A desktop robot's gripper needs 800 of these fingers a year, for dry indoor use, from a shop that buys no moulds. Each bolts to the front of a sliding block, 48 mm high and reaching from 0.3 to 16.5 mm off the plane where the two jaws meet, by M2.5 threads 8.8 mm off that plane, at 7 and 20 mm above and below the centre line, with the key coming from the front. A rubber pad 1 mm thick lies against the meeting plane from 35 to 81 mm ahead of the block and narrows from 32 to 7 mm; the work pushes outward with up to 80 N, 57 mm ahead.

With no mould to pay for, sintered PA12 gives a ribbed shape at no extra cost, and it is light at the far end of the arm.

The finger is a blade 2.6 mm thick that tapers with the pad to a tip 79.5 mm out. A 1.2 mm rim runs round its edges. Down the middle of its back stands a rib 3.4 mm wide, which falls from the full depth of the foot to 4 mm near the tip, as the bending does. Just ahead of the foot, 80 N x 49 mm = 3.9 N m on a section of about 200 mm³ gives 20 MPa, under half of what the nylon bears.

The foot is 4.5 mm thick, with 2 mm counterbores that leave 2.5 under the heads. It pivots on its outer edge, 7.7 mm from the screws, so each of the four holds about 150 N. A 2.8 mm radius joins foot and blade.

The model, in build123d:

```python
"""Finger. The block's front lies at x = 125, the plane where the jaws meet at y = 0, the centre line at z = 0."""

from build123d import *

CLEAR = {1.6: 1.8, 2: 2.2, 2.5: 2.9, 3: 3.4, 4: 4.5}
CAP_HEAD = {2: 3.8, 2.5: 4.5, 3: 5.5, 4: 7}  # ISO 4762
SLIDER_FRONT = 125
SLIDER_W = 16.5
FINGER_Z = 24
FINGER_SCREW_Y = 8.8
FINGER_SCREWS = (7, -7, 20, -20)
FINGER_FOOT, FINGER_KNEE, FINGER_TIP, TIP_Z = 4.5, 141, 204.5, 4
FINGER_STEP = 2  # from the heel down to the blade
KNEE_Z = FINGER_Z - FINGER_STEP
PAD_T = 1


def facing(origin, z, x):
    return Location(Plane(origin, x_dir=x, z_dir=z))


def side_plane(y):
    """Sketch plane along x and z, at y; its normal is -y."""
    return Plane.XZ.offset(-y)


def along_tool(x, y=0, z=0):
    return facing((x, y, z), (1, 0, 0), (0, -1, 0))


def section(points):
    """The half section (radius, z) of a round piece; a third number chamfers that corner."""
    corners = []
    for k, (r, z, *ease) in enumerate(points):
        here = Vector(r, 0, z)
        beside = [Vector(p[0], 0, p[1]) for p in (points[k - 1], points[(k + 1) % len(points)])]
        corners += [here + (p - here).normalized() * ease[0] for p in beside] if ease else [here]
    return Face(Wire.make_polygon(corners))


def turned(points, mode=Mode.ADD):
    add(Solid.revolve(section(points), 360, Axis.Z), mode=mode)


def drilled(d, depth, point=False):
    turned([(0, 0), (d / 2, 0), (d / 2, -depth), (0, -depth - 0.3 * d * point)], Mode.SUBTRACT)


foot, blade = SLIDER_FRONT + FINGER_FOOT, PAD_T + 2.6
mirrored = lambda *upper: [(x, -z) for x, z in upper] + [*reversed(upper)]
with BuildPart() as finger:
    with BuildSketch(side_plane(PAD_T)) as outline:
        Polygon(*mirrored((SLIDER_FRONT, FINGER_Z), (FINGER_KNEE - FINGER_STEP, FINGER_Z), (FINGER_KNEE, KNEE_Z), (FINGER_TIP, TIP_Z)), align=None)
        fillet(outline.vertices().group_by(Axis.X)[-1], 2)
    extrude(amount=PAD_T - blade - 1.2)
    with BuildSketch(side_plane(blade)):  # leaves a rim along the edges
        Polygon(*mirrored((foot, FINGER_Z - 1.8), (FINGER_KNEE - FINGER_STEP - 0.8, FINGER_Z - 1.8), (FINGER_KNEE - 0.8, KNEE_Z - 1.8), (FINGER_TIP - 4, TIP_Z - 0.6)), align=None)
    extrude(amount=-2, mode=Mode.SUBTRACT)
    with BuildSketch() as heel:
        Polygon((SLIDER_FRONT, PAD_T), (foot + 4, PAD_T), (foot + 4, blade), (foot, blade), (foot, SLIDER_W), (SLIDER_FRONT, SLIDER_W), align=None)
        fillet(heel.vertices().sort_by_distance((foot, blade))[0], 2.8)
    extrude(amount=FINGER_Z, both=True)
    with BuildSketch():  # the rib
        Polygon((foot, PAD_T), (FINGER_TIP - 2, PAD_T), (FINGER_TIP - 2, blade + 1.4), (foot, SLIDER_W), align=None)
    extrude(amount=1.7, both=True)
    with Locations([along_tool(foot, FINGER_SCREW_Y, z) for z in FINGER_SCREWS]):
        drilled(CAP_HEAD[2.5] + 0.4, 2)
        drilled(CLEAR[2.5], FINGER_FOOT)

result = finger.part
```
